- Job: the top shell of a survey drone's centre section, smooth to the air at 80 km/h.
- Datum: x from the centreline, y aft, z up from the ground.
- It meets the folding wings at x = ±517 with a 1 mm gap. The leading edge runs from y = -377 in the middle to -99 there. A pusher motor's cowl opens aft at y = 236.
- A hatch about 182 wide lies in it from y = -322 to 180. Battery leads under the hatch reach z = 322.
- Tubes of 24 mm run along y at x = ±350, z = 235, and emerge fore and aft.
- At each wing joint a lock's neck, 6.8 wide and 8 long, slides aft 13.5 mm from y = -5.5.
- A satellite receiver lies under the front of the hatch, at y = -284, and sees the lower sky through this shell.
- Spars and ribs support it from below. It is bonded to them with a 1 mm bead of elastic polyurethane, cured at 50 °C, so that it is taut on the frame and stays smooth in the sun.
- -10 to 40 °C, strong sun; 60 a year.

The receiver must see the sky, so metal and carbon are out. I vacuum-form polycarbonate over a plug and trim it on a router. One plug serves all 60 a year, and the sheet survives knocks that would crack a thin laminate. Bare, it would turn brittle in strong sun, so it gets a grey paint made for polycarbonate, without metal flake.

The wall is 0.9 mm after forming. The frame carries the loads, so the skin only has to hold its shape between spars and ribs. The deck is domed, so that the hatch in it can rise to z = 334 and clear the battery leads, and its crease stiffens the sheet round the big hatch opening. From there hollow flanks run out into the wing, and a hump aft forms the upper half of the cowl.

The openings follow the neighbours. The hatch has a 0.4 mm seam, and a small notch at its tail for a finger nail. The tubes leave through notches with 0.4 mm of clearance. Each end has a notch 22 mm long and about 3 mm deep, half of the lock's slot; the wing's skin has the other half.

CAD program (build123d, mm):

```python
"""Upper skin."""

import functools
import math
from bisect import bisect
from build123d import *

HALF_SPAN = 1410
FOLD_X = 517  # the wings fold here
FOLD_GAP = 1
WALL = 0.9  # skins as formed from 1 mm sheet; the wings' come up to 0.2 thicker from 1.2 mm
BOND = 0.15  # glue line of printed strips, frames and ledges
TAIL_Y = 236  # open end of the cowl
LEADING_Y = [(0, -377), (40, -363), (80, -335), (120, -302), (160, -268), (200, -243), (250, -219), (350, -174), (517, -99), (800, 27), (1100, 161), (1410, 300)]
LEADING_Z = [(0, 238), (200, 239), (350, 237), (517, 233), (800, 226), (1000, 222), (1120, 221), (1220, 224), (1320, 230), (1410, 236)]
ROOT_TRAILING = (240, 120)
FOLD_TRAILING = (FOLD_X, 247)
KINK = (1151, 421)
RAKE = (1342, 375)
TIP = (HALF_SPAN, 300)
TAIL_FILLET = [(92, TAIL_Y), (96, 204), (103, 178), (115, 154), (131, 135), (148, 124), (175, 120)]
TRAILING_Z = [(0, 235), (120, 235), (240, 235), (350, 237), (517, 240), (800, 246), (1013, 249), (1151, 250), (1342, 247), (1410, 237)]
HALF_THICKNESS = [(0, 26), (150, 24), (350, 22), (517, 21), (800, 17), (1000, 14), (1151, 11), (1280, 6), (1360, 2), (1410, 0)]
CAMBER = 0.16  # of the half thickness, reflexed behind REFLEX of the chord
REFLEX = 0.8
CREASE = [(0, -329), (30, -321), (56, -307), (82, -282), (97, -246), (106, -188), (110, -104), (107, -22), (95, 72), (78, 128), (50, 171), (0, 191)]
DECK_Z = [(-370, 298), (-300, 317), (-240, 328), (-170, 334), (-100, 334), (0, 328), (100, 316), (210, 295)]
DECK_RADIUS = [(-370, 370), (-170, 345), (0, 265), (210, 140)]  # crown across the deck
DECK_HALF, DECK_ENDS = 122, (-360, 205)  # the crown is carried so far, past the crease
FLANK_REACH = [(-400, 220), (-100, 215), (80, 115), (260, 38)]  # from the crease to where the flank has run out in the wing
FLANK_HOLLOW = [(-400, 255), (-260, 120), (-170, 64), (-50, 52), (60, 56), (140, 62), (260, 80)]  # the smaller, the steeper it leaves the crease
NOSE_TAPER = 1.3  # toward the leading edge the flank steepens into a cone
COWL_HALF, COWL_TOP, COWL_RUN = 93, 56, 300
BELLY_DEPTH = [(-400, 82), (-300, 76), (-200, 66), (-100, 58), (0, 58), (100, 56), (170, 38), (260, 26)]
BELLY_HALF = [(-400, 170), (-250, 175), (-100, 180), (0, 170), (80, 145), (150, 112), (200, 96), (260, 92)]
HATCH_FRONT = [(0, -322), (31, -305), (62, -278), (79, -253), (85, -220), (88, -165), (91, -85)]
HATCH_REAR = [(84, -69), (83, -8), (76, 60), (61, 122), (39, 161), (0, 180)]
BODY_HALF, BLEND_HALF = 240, 335  # the body's sections lie close together so far; its blend has run out here
SEAM = 0.4  # gap round hatch, covers and sleeves
NAIL_NOTCH = (9, 3.5)  # half its width, and its reach behind the hatch
ACCESS_AT, ACCESS_X, ACCESS_Y = (294, -38.2), (-39, 39), (-16, 16)  # covers under the lift controllers' plugs
SINK_Y = 64
SINK_HALF = (48, 33)
SINK_DEPTH = 0.3
SINK_SEAM = 0.7
INLET_X, INLET_Y = (30, 42), (-135, -85)  # cooling air
MAIN_Y = -16
FRONT_Y = -60
STUB_Y = 100
FLOOR_Z = 208
FORK_W = 16
LOCK_TRAVEL = 13.5
KNOB_D = 5
KNOB_Y = MAIN_Y + FORK_W / 2 + KNOB_D / 2
STEM_W = 6.8
NECK_L = 8
NECK_PLAY = 0.3
BOOM_X, BOOM_Z = 350, 235
SLEEVE_D = 24
SLEEVE_FRONT = -197
SLEEVE_REAR = 190
GIMBAL_Y = -18
PAYLOAD_HALF, PAYLOAD_PLAY = 39, 2  # the plate and its dampers come out through the belly
PITOT_X = -80
PITOT_Y = -38


def fair(table, mirrored=False):
    """A batten through a table of offsets: a natural cubic spline."""
    table = [(-a, b) for a, b in table[:0:-1]] + table if mirrored else table
    a, b = zip(*table)
    h = [q - p for p, q in zip(a, a[1:])]
    lean, load = [0], [0]
    for i in range(1, len(h)):
        pivot = 2 * (h[i - 1] + h[i]) - h[i - 1] * lean[-1]
        load.append((6 * ((b[i + 1] - b[i]) / h[i] - (b[i] - b[i - 1]) / h[i - 1]) - h[i - 1] * load[-1]) / pivot)
        lean.append(h[i] / pivot)
    bend = [0] * len(a)
    for i in range(len(h) - 1, 0, -1):
        bend[i] = load[i] - lean[i] * bend[i + 1]

    def value(v):
        i = min(max(bisect(a, v) - 1, 0), len(h) - 1)
        t = (v - a[i]) / h[i]
        return (1 - t) * b[i] + t * b[i + 1] + h[i] ** 2 / 6 * (((1 - t) ** 3 - 1 + t) * bend[i] + (t**3 - t) * bend[i + 1])

    return value


leading_y, leading_z, trailing_z, half_thickness = (fair(t, True) for t in (LEADING_Y, LEADING_Z, TRAILING_Z, HALF_THICKNESS))
deck_line, deck_radius, flank_reach, flank_hollow, belly_depth, belly_half = (fair(t) for t in (DECK_Z, DECK_RADIUS, FLANK_REACH, FLANK_HOLLOW, BELLY_DEPTH, BELLY_HALF))


def blend(a, b, radius):
    """The larger of a and b, with the corner rounded."""
    return max(a, b) + max(radius - abs(a - b), 0) ** 3 / (6 * radius**2)


def line_at(p, q, x):
    return p[1] + (q[1] - p[1]) * (x - p[0]) / (q[0] - p[0])


def trailing_y(x):
    """The trailing edge with its kinks eased: the sections are laid out to it."""
    x = abs(x)
    y = blend(ROOT_TRAILING[1], line_at(ROOT_TRAILING, FOLD_TRAILING, x), 25)
    y = -blend(-y, -line_at(FOLD_TRAILING, KINK, x), 12)
    y = -blend(-y, -line_at(KINK, RAKE, x), 45)
    return -blend(-y, -line_at(RAKE, TIP, x) - 8, 25)


def deck_z(x, y):
    return deck_line(y) - x * x / (2 * deck_radius(y))


@functools.cache
def crease_points():
    ring = CREASE + [(-x, y) for x, y in CREASE[-2:0:-1]]
    edge = Edge.make_spline([Vector(*p) for p in ring], periodic=True)
    return [(p.X, p.Y) for p in (edge.position_at(k % 400 / 400) for k in range(-2, 203))]


def from_crease(x, y):
    """Distance outside the deck's crease, and the nearest point on it."""
    points = crease_points()
    i = min(range(1, len(points) - 1), key=lambda k: (points[k][0] - x) ** 2 + (points[k][1] - y) ** 2)
    (ax, ay), (px, py), (bx, by) = points[i - 1 : i + 2]
    run = math.hypot(bx - ax, by - ay)
    tx, ty = (bx - ax) / run, (by - ay) / run
    along = (x - px) * tx + (y - py) * ty
    return (x - px) * ty - (y - py) * tx, px + along * tx, py + along * ty


def swell(x, half, power):
    return max(1 - (abs(x) / half) ** power, 0) ** 2


def nose_y(x):
    return leading_y(x) + WALL


def inside_z(x, y, side):
    """Height of the inner face of the upper (1) or lower (-1) skin; the deck is cut from it afterwards."""
    x = abs(x)
    back = max(y - nose_y(x), 0)
    s = back / (trailing_y(x) - nose_y(x))
    t, ahead = max(half_thickness(x), 0), max(1 - s, 0)
    middle = leading_z(x) + (trailing_z(x) - leading_z(x)) * (s if x > FOLD_X - 100 else s - blend(s - 1, 0, 0.3) * min((FOLD_X - 100 - x) / 150, 1))
    middle += CAMBER * t * 9.5 * s * ahead * (REFLEX - s)
    z = middle + side * (2.85 * t * math.sqrt(s) * ahead**1.25 * (1 - (0.08 if side > 0 else 0.3) * math.exp(-s / 0.1)) + BOND * (0.3 + min(s, 1)))
    if x > BLEND_HALF:
        return z
    if side < 0:
        return z - belly_depth(y) * swell(x, belly_half(y), 4) * (1 - math.exp(-((back / 205) ** 1.6)))
    z += COWL_TOP * max(1 - (x / COWL_HALF) ** 2.6, 0) ** 1.45 * math.exp(-((max(TAIL_Y + 45 - y, 0) / COWL_RUN) ** 3))
    out, cx, cy = from_crease(x, y)
    reach, steep = flank_reach(y), 1 / flank_hollow(y) + NOSE_TAPER / (back + 1e-9)
    flank = max(1 - out / reach, 0) ** 2.5 / (1 + steep * out) if out > 0 else 1 - 0.5 * math.tanh(2 * (steep + 2.5 / reach) * out)
    crown = 26 * math.tanh(min(out, 0) ** 2 / 2000)  # stock above the deck
    return z + (deck_z(cx, cy) - WALL - z) * flank + crown


def skin_point(x, u, side, wall=0.0):
    """A point of the section at x, from the nose (u = 0) to past the trailing edge (u = 1), wall outside the inner face (inside, if negative)."""
    def inner(x, u):
        end = blend(TAIL_Y, trailing_y(x), 60) + 14
        y = nose_y(x) + (end - nose_y(x)) * 1.25 * u * u / (u + 0.25)
        return Vector(x, y, inside_z(x, y, side))

    here = inner(x, u)
    if not wall:
        return here
    way = inner(x, u + 0.004) - inner(x, max(u - 0.004, 0))
    normal = Vector(0, -way.Z * side, way.Y * side).normalized() if u else Vector(0, -1, 0)
    slope = (inner(x + 1, u) - inner(x - 1, u)).dot(normal) / 2
    out = here + normal * wall * math.hypot(1, slope)
    return out if wall < 0 else Vector(x, out.Y, here.Z + side * max(side * (out.Z - here.Z), wall * (1 - 8 * u)))


def on_skin(x, y, side, depth=0.0):
    """The plane that touches a skin's inner face, or lies so far inside it; z points into the aircraft."""
    dx, dy = (inside_z(x + a, y + b, side) - inside_z(x - a, y - b, side) for a, b in ((0.5, 0), (0, 0.5)))
    return Plane((x, y, inside_z(x, y, side)), (1, 0, dx), Vector(dx, dy, -1) * side).offset(depth)


def spaced(a, b, steps):
    return [a + (b - a) * k / steps for k in range(steps + 1)]


BODY_STATIONS = spaced(-BODY_HALF, BODY_HALF, 48)
ROOT_STATIONS = spaced(BODY_HALF, FOLD_X + 9, 13)


def lines(points):
    return [Edge.make_line(p, q) for p, q in zip(points, points[1:])]


@functools.cache
def skin_curve(x, side, wall=0.0):
    return Edge.make_spline([skin_point(x, k / 38, side, wall) for k in range(39)], parameters=list(range(39)))


def skin_section(x, side):
    outer, inner = skin_curve(x, side, WALL), skin_curve(x, side)
    nose = Vector(x, (outer @ 0).Y, (inner @ 0).Z)
    return Face(Wire([outer, *lines([outer @ 1, inner @ 1]), inner, *lines([inner @ 0, nose, outer @ 0])]))


def room_section(x):
    """All that lies under the middle of the upper skin's wall."""
    top = skin_curve(x, 1, WALL / 2)
    a, b = top @ 0, top @ 1
    return Wire([top, *lines([b, Vector(x, b.Y, FLOOR_Z), Vector(x, a.Y, FLOOR_Z), a])])


def slab(height_at, xs, ys, thickness):
    """A plate that follows a surface: from height_at(x, y) up by thickness."""
    rows = []
    for y in ys:
        low, high = ([Vector(x, y, height_at(x, y) + lift) for x in xs] for lift in (0, thickness))
        under, over = (Edge.make_spline(p, parameters=list(range(len(xs)))) for p in (low, high))
        rows.append(Wire([under, Edge.make_line(low[-1], high[-1]), over, Edge.make_line(high[0], low[0])]))
    return Solid.make_loft(rows)


@functools.cache
def deck_slab(below, thickness):
    """A crowned plate whose underside lies so far below the deck."""
    return slab(lambda x, y: deck_z(x, y) - below, (-DECK_HALF, 0, DECK_HALF), spaced(*DECK_ENDS, 16), thickness)


def prism(face, z0=100, z1=400):
    return Solid.extrude(face.moved(Pos(0, 0, z0)), (0, 0, z1 - z0))


def flipped(points):
    return [(-x, y) for x, y in points[::-1]]


def rounded_box(x0, x1, y0, y1, radius):
    with BuildSketch() as box:
        with Locations(((x0 + x1) / 2, (y0 + y1) / 2)):
            RectangleRounded(x1 - x0, y1 - y0, radius) if radius else Rectangle(x1 - x0, y1 - y0)
    return box.face()


def rounded_polygon(points, radius=0, grow=0):
    turn = sum(a[0] * b[1] - a[1] * b[0] for a, b in zip(points, [*points[1:], points[0]]))
    with BuildSketch() as shape:
        Polygon(*(points if turn > 0 else points[::-1]), align=None)
        if radius:
            fillet(shape.vertices(), radius)
        if grow:
            offset(amount=grow)
    return shape.face()


def disc(x, y, d):
    return Face(Wire.make_circle(d / 2, Plane((x, y, 0))))


def both(faces):
    return [*faces, *(f.mirror(Plane.YZ) for f in faces)]


@functools.cache
def hatch_outline(grow=0.0):
    with BuildSketch() as outline:
        with BuildLine():
            Spline(flipped(HATCH_FRONT[1:]) + HATCH_FRONT)
            Spline(HATCH_REAR + flipped(HATCH_REAR[:-1]))
            for s in (1, -1):
                Line((s * HATCH_FRONT[-1][0], HATCH_FRONT[-1][1]), (s * HATCH_REAR[0][0], HATCH_REAR[0][1]))
        make_face()
        fillet(outline.vertices(), 9)
    edges = outline.face().outer_wire().order_edges()
    way = grow * math.copysign(1, (edges[0] @ 0.5).cross(edges[0] % 0.5).Z)
    beside = lambda edge: [edge @ u + (edge % u).cross(Vector(0, 0, way)) for u in spaced(0, 1, max(round(edge.length / 7), 4))]
    face = Face(Wire([Edge.make_spline(beside(edge)) for edge in edges]))
    return face if face.normal_at().Z > 0 else -face


def centre_plan():
    """What is kept of the centre skins, seen from above."""
    x = FOLD_X - FOLD_GAP / 2
    with BuildSketch() as plan:
        with BuildLine():
            Line((-TAIL_FILLET[0][0], TAIL_Y), TAIL_FILLET[0])
            for s in (1, -1):
                Spline([(s * a, b) for a, b in TAIL_FILLET], tangents=[(s * 0.06, -1), (s, 0)])
                FilletPolyline([(s * a, b) for a, b in (TAIL_FILLET[-1], ROOT_TRAILING, (x, line_at(ROOT_TRAILING, FOLD_TRAILING, x)))], radius=30)
            y = line_at(ROOT_TRAILING, FOLD_TRAILING, x)
            Polyline((x, y), (x, -400), (-x, -400), (-x, y))
        make_face()
    return plan.face()


def boom_notch(side, way):
    """Where the sleeve leaves a skin toward the nose (-1) or the tail (1)."""
    r, points = SLEEVE_D / 2 + SEAM, []
    for a in spaced(-75, 75, 10):
        x, z = BOOM_X + r * math.sin(math.radians(a)), BOOM_Z + side * r * math.cos(math.radians(a))
        under, clear = FRONT_Y, trailing_y(x) if way > 0 else nose_y(x)
        for _ in range(30):
            y = (under + clear) / 2
            under, clear = (y, clear) if side * (inside_z(x, y, side) - z) > 0 else (under, y)
        points.append((x, y))
    beyond = SLEEVE_REAR + 10 if way > 0 else SLEEVE_FRONT - 10
    ends = [(BOOM_X + s * r, p[1] + way * 2) for s, p in ((1, points[-1]), (-1, points[0]))]
    with BuildSketch() as notch:
        with BuildLine():
            Spline(points)
            Polyline(points[-1], ends[0], (ends[0][0], beyond), (ends[1][0], beyond), ends[1], points[0])
        make_face()
    return notch.face()


def fold_notches(side):
    if side > 0:
        half, end = STEM_W / 2 + NECK_PLAY, NECK_L / 2 + NECK_PLAY
        return [rounded_box(FOLD_X - half, FOLD_X + half, KNOB_Y - end, KNOB_Y + LOCK_TRAVEL + end, 1.8)]
    return [rounded_box(FOLD_X - 16, FOLD_X + 16, y - FORK_W / 2 - 1, y + FORK_W / 2 + 1, 2) for y in (MAIN_Y, STUB_Y)]


def hatch_opening():
    """The hatch with its seam, and the notch in which a finger nail lifts its tail."""
    (half, reach), tail = NAIL_NOTCH, HATCH_REAR[-1][1]
    return (hatch_outline(SEAM) + rounded_box(-half, half, tail - 8, tail + reach, 3)).face()


@functools.cache
def access_plane():
    """The outer face of the left access cover."""
    return on_skin(*ACCESS_AT, -1, 0.1 - WALL)


@functools.cache
def sink_plane():
    """The outer face of the heat sink's base."""
    return on_skin(0, SINK_Y, -1, SINK_DEPTH)


SINK_SIDES = [(-half, half) for half in SINK_HALF]


def cover_opening(plane, xs, ys, radius=4, seam=SEAM):
    corners = [plane.from_local_coords((x, y, 0)) for x, y in zip((*xs, *xs[::-1]), (ys[0], ys[0], ys[1], ys[1]))]
    return rounded_polygon([(p.X, p.Y) for p in corners], radius, seam)


def centre_cuts(side):
    cuts = both([boom_notch(side, -1), boom_notch(side, 1), *fold_notches(side)])
    if side > 0:
        return [*cuts, hatch_opening()]
    half = PAYLOAD_HALF + PAYLOAD_PLAY
    return [*cuts, *both([rounded_box(*INLET_X, *INLET_Y, 5.5)]), rounded_box(-half, half, GIMBAL_Y - half, GIMBAL_Y + half, 9), disc(PITOT_X, PITOT_Y, 6.4),
            cover_opening(sink_plane(), *SINK_SIDES, 1, SINK_SEAM), *both([cover_opening(access_plane(), ACCESS_X, ACCESS_Y)])]


def root_lofts(side):
    root = Solid.make_loft([skin_section(x, side).outer_wire() for x in ROOT_STATIONS])
    return [root, root.mirror(Plane.YZ)]


with BuildPart() as deck:
    add(deck_slab(WALL, 8))
    add(Solid.make_loft([room_section(x) for x in BODY_STATIONS]), mode=Mode.INTERSECT)
with BuildPart() as skin:
    loft([skin_section(x, 1) for x in BODY_STATIONS])
    add(deck.part)
    add(deck_slab(0, 70), mode=Mode.SUBTRACT)
    add(root_lofts(1))
    add(prism(centre_plan().cut(*centre_cuts(1)).face()), mode=Mode.INTERSECT)

result = skin.part
```
